A camera head turns on a fixed vertical spindle. Your part carries its bearings and seal in the head's cast floor. Heights are from the floor's underside.

- Floor: 10 mm thick, bore 80 H7, with a recess from below 101 mm across and 4 deep. Six M4 threads on a 90 mm circle. Outside the 80 mm bore the underside must stay flush.
- Bearings: two angular contact, 40 × 68 × 15, stacked from 4 to 34 mm.
- A 3 mm ring above clamps their outer rings, with six M3 screws on a 74 mm circle.
- Seal 45 × 55 × 7, running on the spindle's 45 mm collar below the bearings. The fixed foot starts at -14 mm.
- A jack screw that sets the drive bears on your outside at 17 mm, on an 80 mm diameter.

The head weighs 11 kg; allow 25 N·m of tilting moment. It stands in rain. One per head, 200 heads a year.

The bearing stack is 30 mm long and the cast floor only 10 mm, so the seats get a piece of their own. Turning the sleeve from 6061-T6 bar lets the 79.96 mm pilot, the 68 mm bearing seat and the 55 mm seal seat be cut in one chucking. They share an axis that way, which a seal lip and a preloaded pair both need.

The 100 mm flange fills the recess, 4 mm thick, with six countersunk M4 screws from below. The joint and the M4 threads both lead through the floor into the head, so the flange is bedded in removable flange sealant and the screws are set in medium thread-locker to keep the rain out. A shoulder with a 61 mm bore carries the outer rings. The sleeve ends at 33.8 mm, 0.2 mm below the top of the stack, so the clamping ring lands on the bearings and not on the sleeve.

The wall round the bearings is 6 mm. It takes the M3 threads on their 74 mm circle and backs up the jack screw. Below the floor a 62 mm neck holds the seal and ends 2 mm above the fixed foot. Only the exposed faces below the floor are powder coated.

The part in build123d (millimetres):

```python
"""Pan sleeve."""

from collections import namedtuple
from build123d import *

PAN_BORE, PAN_FLANGE, PAN_FLANGE_T, PAN_PCD, NECK_D = 80, 100, 4, 90, 62
PAN_BEARING_H = (4, 19)
RETAINER_PCD, RETAINER_T, RETAINER_GAP = 74, 3, 0.2  # the retainer lands on the outer rings, clear of the sleeve
PITCH = {3: 0.5, 4: 0.7, 5: 0.8, 6: 1, 8: 1.25}
CLEAR = {3: 3.4, 4: 4.5, 5: 5.5, 6: 6.6, 8: 9, 12: 12.5}
Holes = namedtuple("Holes", "kind d depth places")  # kind: cut (with the outline), drill, well (blind), ream, spot (flat floor), sunk, tap, blind (tap)
Z = Vector(0, 0, 1)
HIGH = (Align.CENTER, Align.CENTER, Align.MAX)


def at(x, y, z, way=Z, across=None):
    """A place whose z points along way."""
    return Location(Plane((x, y, z), x_dir=across, z_dir=way))


def ring(pcd, count, z=0, start=0, way=Z):
    return [Rot(0, 0, start + 360 * k / count) * at(pcd / 2, 0, z, way) for k in range(count)]


def sunk(places, depth):
    return [p * Pos(0, 0, -depth) for p in places]


PAN_TOP = PAN_BEARING_H[1] + 15
SLEEVE_HOLES, RETAINER_HOLES = ring(PAN_PCD, 6, 0, 30, -Z), ring(RETAINER_PCD, 6, PAN_TOP + RETAINER_T)


def drill(holes):
    """Sinks the holes into the part being built. Threads stand at their major diameter."""
    for kind, d, depth, places in holes:
        with Locations(*places):
            Cylinder((CLEAR[d] if kind == "sunk" else d) / 2, depth, align=HIGH, mode=Mode.SUBTRACT)
            if kind == "blind":
                Cylinder((d - PITCH[d]) / 2, depth + 3 * PITCH[d], align=HIGH, mode=Mode.SUBTRACT)
            if kind == "sunk":
                with Locations((0, 0, 1)):
                    Cone(d / 2, 1.12 * d + 1, 0.62 * d + 1, align=HIGH, mode=Mode.SUBTRACT)


def outline(points, radius=0):
    """A polygon with all corners rounded, or those that a dictionary names by their number."""
    with BuildSketch() as sketch:
        with BuildLine():
            Polyline(*points, close=True)
        make_face()
        radii = radius if isinstance(radius, dict) else dict.fromkeys(range(len(points)), radius)
        for k, r in radii.items():
            if r:
                fillet(sketch.vertices().sort_by_distance((*points[k], 0))[0], r)
    return sketch.sketch


def stepped(outside, inside=None, lead=0.5):
    """Half section (r, z) of a turned piece from rows (diameter, from z, to z), its edges chamfered for lead-in."""
    rows = lambda steps: [(d / 2, z) for d, *zs in steps for z in zs]
    points = rows(outside) + rows(inside or [(0, outside[0][1], outside[-1][2])])[::-1]
    section = []
    for a, p, b in zip(points[-1:] + points, points, points[1:] + points[:1]):
        back, ahead = Vector(a) - Vector(p), Vector(b) - Vector(p)
        size = min(lead, back.length / 2.5, ahead.length / 2.5)
        if p[0] and ahead.cross(back).Z > 0 and size >= 0.2:
            section += [(round(q.X, 3), round(q.Y, 3)) for q in (Vector(p) + v.normalized() * size for v in (back, ahead))]
        else:
            section.append(p)
    return section


def spin(section, radius=0, mode=Mode.ADD):
    revolve(Plane.XZ * outline(section, radius), Axis.Z, mode=mode)


SLEEVE_TOP = PAN_TOP - RETAINER_GAP
SLEEVE_SECTION = stepped(  # seats for a pair of bearings 7008, back to back, and a seal 45 x 55 x 7
    [(NECK_D, -12, 0), (PAN_FLANGE, 0, PAN_FLANGE_T), (PAN_BORE - 0.04, PAN_FLANGE_T, SLEEVE_TOP)], [(47, -12, -10), (55, -10, 3), (61, 3, PAN_BEARING_H[0]), (68, PAN_BEARING_H[0], SLEEVE_TOP)], 0.3)
SLEEVE_DRILLING = [Holes("sunk", 4, PAN_FLANGE_T, SLEEVE_HOLES), Holes("blind", 3, 8.5, sunk(RETAINER_HOLES, RETAINER_T + RETAINER_GAP))]
section = SLEEVE_SECTION
holes = SLEEVE_DRILLING
radius = 0

with BuildPart() as piece:
    spin(section, radius)
    drill(holes)

result = piece.part
```
